Two motor leads leave a toy submarine's sealed motor pod through a hollow pivot into the flooded hull. This piece closes the pivot round them.

- Bore: 6.4 mm across and 5.3 mm deep from the pivot's end face, with a flared mouth; behind it the bore narrows to 5.2 mm.
- The pivot's end has two flats 8.8 mm apart. A wheel and a clip are pushed over it, and nothing may stand out past the flats.
- Leads: two, 1.3 mm over their insulation, side by side at 2.6 mm. The piece comes threaded on them and is pushed home by hand.
- Fresh water at 0.9 m, 8.8 kPa. The leads flex as the pod is tilted.
- It must seal without cement. 200,000 a year.

A soft plug has to seal on two leads and on a moulded bore at once, so it is compression moulded in silicone. The lead holes are 1.1 mm, which squeezes each lead by 0.1 mm a side but still lets the plug slide along it.

On the outside two ribs do the sealing rather than the whole length, which would be hard to push in. Their crests stand 0.42 mm a side over the bore. Between them and toward the flange the core is 6.0 mm across, 0.2 mm clear of the bore a side, so the displaced rubber has somewhere to go.

The plug is 5 mm long, a little less than the bore's depth. Its flange, 1 mm thick and 8.4 mm across, then stops on the end face and shows that it is home, and it stays inside the flats that the wheel passes over.

The part in CadQuery (millimetres):

```python
"""Lead seal."""

import cadquery as cq

PLAY = 0.1
WIRE_D = 1.3
WIRE_PITCH = 2.6
BUNG_R = 3.2
BUNG_L = 5
BUNG_LIP = 1
WIRE_SQUEEZE = 0.1
BUNG_SQUEEZE, BUNG_RELIEF, BUNG_RIB = 0.42, 0.2, 1.4  # two ribs seal, and the rubber that they displace has room beside them, mostly toward the flange

radius = BUNG_R
length = BUNG_L
flange = BUNG_R + BUNG_LIP
holes = [(0, s * WIRE_PITCH / 2) for s in (1, -1)]

core, crest = radius - BUNG_RELIEF, radius + BUNG_SQUEEZE
ribs = [point for z in (length - 2 * BUNG_RIB - PLAY, length - BUNG_RIB) for point in ((core, z), (crest, z + 0.4), (crest, z + 0.7), (core, z + BUNG_RIB))]

part = (
    cq.Workplane("XZ")
    .polyline([(0, -BUNG_LIP), (flange, -BUNG_LIP), (flange, 0), (core, 0), *ribs, (0, length)])
    .close()
    .revolve(360, (0, 0, 0), (0, 1, 0))
    .copyWorkplane(cq.Workplane("XY", origin=(0, 0, length)))
    .pushPoints(holes)
    .hole(WIRE_D - 2 * WIRE_SQUEEZE)
)

result = part
```
